A shelf in a 19-inch rack hangs from four brackets, two at the front and two at the back, 6,000 a year, each fastened to cage nuts M6 in a rail's hole column, 15.875 mm above and below the middle of a 44.45 mm unit. Measured inboard from that column, the rail ends at 7.05 mm and the shelf's side wall stands at 11.05; the side wall has fixing slots 91.5 and 251.5 mm behind the front of the cage nuts, at mid-height, to be screwed from the inside with M5. The shelf brings 50 N to each bracket, the standard panel edge is 8.75 mm outboard of the column, and the opposite bracket starts beyond the middle of the 762 mm depth.

The bracket joins a rail's face to a wall at right angles to it, through a 4 mm gap. I laser cut it from 1.5 mm DC01 steel and bend it once, which leaves 2.5 mm to the rail's edge.

The ear ends at the panel edge and has two 7 mm holes for M6 screws. The side leg gives 370 mm overall, just short of the rack's middle. It has two 6.4 mm holes for pressed-in M5 clinch nuts, since a loose nut could not be reached behind the shelf.

The height is 43.6 mm, just under one unit. The bracket is the same above and below its middle, so one part fits all four corners when turned over.

The shelf joins the front and back brackets into one beam, so the ear takes little bending. The leg bends most at the near screw, with 50 × 91.5 = 4,600 N·mm. On 1.5 × 43.6² / 6 = 475 mm³ that is 10 MPa.

The part in CadQuery (millimetres):

```python
"""Shelf bracket; x runs outboard from the shelf's side wall, y back from the front of the cage nuts, z up from the middle of the unit."""

import cadquery as cq

UNIT = 44.45
UNITS = 8
COLUMN_X = 465.1 / 2
UNIT_HOLES = (6.35, 22.225, 38.1)
PANEL_W = 482.6
RACK_DEPTH = 762
CAGE_HOOK = 0.5
SHELF_W = 443
BRACKET_L = 370
BRACKET_H = 43.6
BRACKET_T = 1.5
SHELF_SCREW_Y = (290, 130)
EAR_HOLE, CLINCH_HOLE = 7, 6.4
RACK_H = UNITS * UNIT
RACK_Z = [RACK_H / 2 - u * UNIT - h for u in range(UNITS) for h in UNIT_HOLES]
SHELF_Z, EAR_Y = RACK_Z[-2], RACK_DEPTH / 2 + CAGE_HOOK

t = BRACKET_T
ear_x = PANEL_W / 2 - SHELF_W / 2
strip = (
    cq.Workplane("XY", origin=(0, 0, -BRACKET_H / 2))
    .polyline([(0, -t), (ear_x, -t), (ear_x, 0), (t, 0), (t, BRACKET_L - t), (0, BRACKET_L - t)])
    .close()
    .extrude(BRACKET_H)
    .edges("|Z").edges(cq.selectors.NearestToPointSelector((0, -t, 0))).fillet(2 * t)
    .edges("|Z").edges(cq.selectors.NearestToPointSelector((t, 0, 0))).fillet(t)
)

ear_holes = (
    cq.Workplane("XZ")
    .pushPoints([(COLUMN_X - SHELF_W / 2, z - SHELF_Z) for z in RACK_Z[-3::2]])
    .circle(EAR_HOLE / 2)
    .extrude(t)
)
clinch_holes = (
    cq.Workplane("YZ")
    .pushPoints([(EAR_Y - y, 0) for y in SHELF_SCREW_Y])
    .circle(CLINCH_HOLE / 2)
    .extrude(t)
)
bracket = strip.faces(">X").edges("|Y").fillet(3).cut(ear_holes).cut(clinch_holes)

result = bracket
```
